The bottom outlet of a drone's chemical tank needs a screw cap. It comes off often, in wet gloves, so that the strainer can be cleaned.

Requirements, from the centre of the neck's downward-facing end:
1. Fit a neck with a 100 mm outside thread, 3 mm pitch, 16 mm long, and a 76 mm bore.
2. Squeeze a flat gasket, 96 x 76 x 2 mm, on the neck's end.
3. Carry a hose elbow on the axis: M16 x 1.5 thread, 22 mm hexagon below. A 36 mm strainer screws onto it above the cap.
4. Carry a level probe beside it: M10 thread, 13 mm hexagon below, 8 mm rod upward inside the neck.
5. Hold 0.35 m of liquid, crop chemicals included.

One per drone, 150 a year.

Polypropylene stands the chemicals, and at 150 a year turning from rod avoids a mould with an unscrewing core. The threaded skirt is turned first, then the crown.

The floor is 8 mm thick, which gives the elbow's M16 thread five turns. The probe's hole is 29 mm off centre. There its 10 mm thread clears the strainer by 6 mm and the neck's bore by 4 mm, and the two hexagons below stand almost 9 mm apart.

The skirt is 116 mm across and 16 mm deep, with 11 mm of thread from the mouth. Twelve flutes, 3.5 mm deep, give a wet glove its grip and still leave 4.5 mm of plastic outside the thread. The underside tapers to 100 mm. A 2 mm widening at the mouth guides the cap onto the neck.

The part in CadQuery (millimetres):

```python
"""Outlet cap. Fluted, for a wet hand.
z counts upward from the gasket's seat, which lies 1.7 mm below the neck's end once the gasket is squeezed."""

import math
import cadquery as cq


def polar(r, angle):
    return r * math.cos(math.radians(angle)), r * math.sin(math.radians(angle))


def ring(r, count, first=0):
    return [polar(r, first + 360 * k / count) for k in range(count)]


OUTLET_D = 100
OUTLET_CAP_D = 116
OUTLET_FLOOR = 8
CAP_SKIRT = 16
ELBOW_THREAD = 16
LEVEL_Y = 29
FLUTE_D, FLUTE_DEEP = 20, 3.5
FLUTES = ring((OUTLET_CAP_D + FLUTE_D) / 2 - FLUTE_DEEP, 12, 25)


def half_section(points):
    """(diameter, z) pairs, to be revolved about z."""
    return cq.Workplane("XZ").polyline([(d / 2, z) for d, z in points]).close()


def drill(z, d, points, depth):
    """Holes that go down from the height z."""
    return cq.Workplane("XY").workplane(offset=z).pushPoints(points).circle(d / 2).extrude(-depth)


def cap_bore(d):
    """The threaded skirt of a tank cap, from the gasket's seat to the mouth."""
    return [(d, 0), (d, CAP_SKIRT - 1), (d + 2, CAP_SKIRT)]


d = OUTLET_CAP_D
result = (
    half_section([(ELBOW_THREAD, -OUTLET_FLOOR), (d - 16, -OUTLET_FLOOR), (d, 0), (d, CAP_SKIRT), *cap_bore(OUTLET_D)[::-1], (ELBOW_THREAD, 0)])
    .revolve(360, (0, 0, 0), (0, 1, 0))
    .cut(drill(0, 10, [(0, LEVEL_Y)], OUTLET_FLOOR))
    .cut(drill(CAP_SKIRT, FLUTE_D, FLUTES, CAP_SKIRT + OUTLET_FLOOR))
)
```
